Design the bottom of a robot's control cabinet, 400 a year. Measured from the middle of the bottom, the cabinet's walls stand with their outer faces at x = ±225 and y = ±230 mm. Two tubes, 40 wide and 60 high, run beneath it along y at x = ±200 and carry it. On top lies a removable plate, 257 mm along x and 430 along y, with the transformer and two other units, 56 kg in all. Four M5 screws hold that plate from above, at (−170, 212), (45, 212), (−60, 20) and (45, 20); nobody can reach underneath once the cabinet stands. The hall is dusty and its floor is hosed, so the bottom must stay closed.

The bottom has to close the box, tie the walls to the tubes and carry 56 kg between them. A flat blank of S235 does that: laser-cut, welded to walls and tubes, and coated afterwards. It measures 450 x 460 mm, flush with the walls' outer faces, with 5 mm corners.

I take 3.04 mm sheet. The tubes leave a free span of 360 mm. With the whole 549 N at mid-span, the moment is 49 N m; over the 430 mm that the plate covers, the sheet sees about 75 MPa, with no help from the plate itself.

The only openings are four 6.4 mm holes for M5 clinch nuts, pressed in from below. They give the screws a fixed thread without access underneath, and the screws close them. The nut at x = −170 clears the tube's inner face, at −180, by more than 5 mm.

CAD program (CadQuery, mm):

```python
"""Cabinet floor."""

import cadquery as cq

THICK_SHEET = 3.04
CABINET_W = 450
CABINET_D = 460

CHASSIS_SCREWS = [(-170, 212), (45, 212), (-60, 20), (45, 20)]

floor = (
    cq.Workplane("XY")
    .rect(CABINET_W, CABINET_D)
    .extrude(THICK_SHEET)
    .edges("|Z")
    .fillet(5)
    .faces(">Z")
    .workplane(origin=(0, 0, 0))
    .pushPoints(CHASSIS_SCREWS)
    .hole(6.4)  # for M5 clinch nuts
)

result = floor
```
